To melt the socket of a 20 mm pipe fitting, this die must measure 19.65 mm at its root and 19.4 mm at its tip over a 14.5 mm length, at 260 °C with any surface finish included. It sits on a flat heating plate, centred on a 10.2 mm hole, and is clamped by an M6 screw whose head is 10 mm across, 6 mm high and must stay clear of the fitting; it must cover two 3 mm holes in the plate, 10.5 mm either side of the axis, and keep within 19.75 mm of the axis, where the next die begins. The fitting is pushed on with up to 150 N, molten plastic must not stick, and the yearly need is 20,000.

Heat has to flow quickly from the plate to a true taper, so the die is turned from 6061-T6 bar, which lets seat and taper be cut in line. A 0.025 mm PTFE coat releases the plastic.

From 20 to 260 °C aluminium grows 0.57 %. With the coat also taken off, the die is turned to 19.49 mm at the root and 19.24 mm at the tip.

A 16 mm hollow takes the screw's head, which ends 7 mm below the rim, and leaves a wall of at least 1.6 mm below the rounded tip. The floor under the head is 5 mm thick with a 6.6 mm hole. The flange is 26 mm across and 3.5 mm thick: it covers the plate's two holes, which reach 12 mm from the axis, and gives the heat a wide seat. A 1 mm radius at the tip leads the fitting on.

CAD program (OpenSCAD, mm):

```openscad
// Male die 20. Melts the fitting's socket; hollow, with the screw's head inside.

$fn = 96;

M6_CLEAR = 6.6;
outside = 26;
length = 14.5;
hollow = 16;
hot_male = [19.65, 19.4];
GROWTH = 23.6e-6 * (260 - 20);
PTFE = 0.025;
DIE_FLANGE = 3.5;
MALE_FLOOR = 5;
DIE_EDGE = 0.5;
DIE_ENTRY = 1;
DIE_ROOT = 0.4;

// Diameter of a die as turned: cold, and without its coat.
function taper(hot) = round((hot / (1 + GROWTH) - 2 * PTFE) * 100) / 100;

wide = taper(hot_male[0]);
narrow = taper(hot_male[1]);
rim = outside / 2;
top = DIE_FLANGE + length;

// The entry's arc runs from the tapered side to the flat top.
slope = atan((wide - narrow) / 2 / length);
entry_x = narrow / 2 - DIE_ENTRY * (1 - sin(slope)) / cos(slope);
entry_steps = $fn / 4;
entry = [for (i = [0 : entry_steps])
    let (a = slope + (90 - slope) * i / entry_steps)
    [entry_x + DIE_ENTRY * cos(a), top - DIE_ENTRY + DIE_ENTRY * sin(a)]];

module section() {
    // Rounds the two inner corners: the die's root and the hollow's floor.
    offset(r = -DIE_ROOT) offset(delta = DIE_ROOT)
        polygon(concat(
            [[M6_CLEAR / 2, 0],
             [rim - DIE_EDGE, 0],
             [rim, DIE_EDGE],
             [rim, DIE_FLANGE - DIE_EDGE],
             [rim - DIE_EDGE, DIE_FLANGE],
             [wide / 2, DIE_FLANGE]],
            entry,
            [[hollow / 2, top],
             [hollow / 2, MALE_FLOOR],
             [M6_CLEAR / 2, MALE_FLOOR]]));
}

module male() {
    rotate_extrude() section();
}

male();
```
